Safety shutters in a switchgear cabinet are worked by flat steel levers. We need a pin that stands out from such a lever and holds the hook of a return spring.

From the lever's outer face: the lever is 5 mm thick, with a 10 mm hole for the pin. The spring is 18 mm across, of 2.2 mm wire, and its hook must hang 15 mm out, free to shift a few millimetres sideways but not to slip off. The cabinet wall is 50 mm out.

The spring pulls with up to 150 N, square to the pin, while the lever swings through 42°. On one lever a 10 mm round rod rests on the pin instead, in the same plane. The pin must never work loose, since nobody sees it once the cabinet is closed. Each cabinet has three; we build 600 a year.

"Never work loose" rules out a screwed pin, so this one is welded. A 9.8 mm spigot, 5 mm long, fills the lever's hole and is plug-welded from the far side. S355 welds readily, and the pin is zinc plated together with its lever.

Next to the lever comes a 14 mm collar, 5 mm long, which seats on the plate and sets the pin square. Then follows a 10 mm neck from 5 to 25 mm, centred on the spring's plane at 15 mm. A 14 mm head, 3 mm thick, keeps hook or rod from slipping off. The pin ends at 28 mm, well short of the wall.

Strength does not set the diameter: 150 N at 15 mm bend the spigot with 2,250 / 92 = 24 MPa. The neck is 10 mm because the hook, 13.6 mm inside, still swings freely round it. It is turned in one chucking, from 14 mm bar.

The part in CadQuery (millimetres):

```python
"""Spring pin. Its spigot is plug-welded in the lever."""

import cadquery as cq

LEVER_T = 5
SPRING_PIN_D = 10
SPRING_PIN_NECK = (5, 25)

r, (start, end) = SPRING_PIN_D / 2, SPRING_PIN_NECK
pin = (
    cq.Workplane("XZ")
    .polyline([
        (0, -LEVER_T), (4.9, -LEVER_T), (4.9, 0), (7, 0), (7, start),
        (r, start), (r, end), (7, end), (7, end + 3), (0, end + 3),
    ])
    .close()
    .revolve(360, (0, 0, 0), (0, 1, 0))
)

result = pin
```
